We need 600 of these a year to guide the joint between a rope and a spring in an arm support. It slides about 56 mm up and down an anodised aluminium tube with a bore of 30.4 mm, at every lift of the wearer's arm, for 500,000 lifts. The rope leaves at up to 33° from the tube's axis and so pulls the joint sideways with up to 271 N. A steel cross pin, 6 mm in diameter and 28 mm long, carries the rope's eye and a spring link whose round head is 17.8 mm across; that head must slide along the axis inside this part. The pin must not come out or scratch the tube. At its top position the pin's centre is 7.8 mm below the tube's end.

Only the sideways pull reaches this part, because the pin hands the axial pull straight to the spring link. Acetal slides on anodised aluminium and is quickly turned from bar.

The ring is 30 mm outside, which leaves 0.2 mm to the tube all round, and 18 mm inside for the link's head. It is 14 mm high, so at the top it stays 0.8 mm inside the tube. With a 0.8 mm chamfer at both ends, 12.4 mm bear: 271 / (30 × 12.4) = 0.7 MPa.

The cross hole is reamed to 5.95 mm, so the 6 mm pin is a press fit. The pin ends 1 mm inside the surface on each side, and the tube's wall keeps it from leaving. Each 6 mm wall holds 5 mm of pin, at 271 / (2 × 5 × 6) = 4.5 MPa.

CAD program (FreeCAD, mm):

```python
"""Piston. A ring round the spring plug, which takes the rope's side pull. The tube's wall keeps the dowel in."""

import FreeCAD as App
import Part
from FreeCAD import Vector

PISTON_D, PISTON_BORE, PISTON_H = 30, 18, 14
DOWEL_HOLE = 5.95

piece = Part.makeCylinder(PISTON_D / 2, PISTON_H, Vector(0, 0, -PISTON_H / 2))
piece = piece.makeChamfer(0.8, [e for e in piece.Edges if isinstance(e.Curve, Part.Circle)])
bore = Part.makeCylinder(PISTON_BORE / 2, PISTON_H + 2, Vector(0, 0, -PISTON_H / 2 - 1))
dowel_hole = Part.makeCylinder(DOWEL_HOLE / 2, PISTON_D + 2, Vector(0, -PISTON_D / 2 - 1, 0), Vector(0, 1, 0))
piece = piece.cut(bore).cut(dowel_hole)

result = piece
Part.show(result)
```
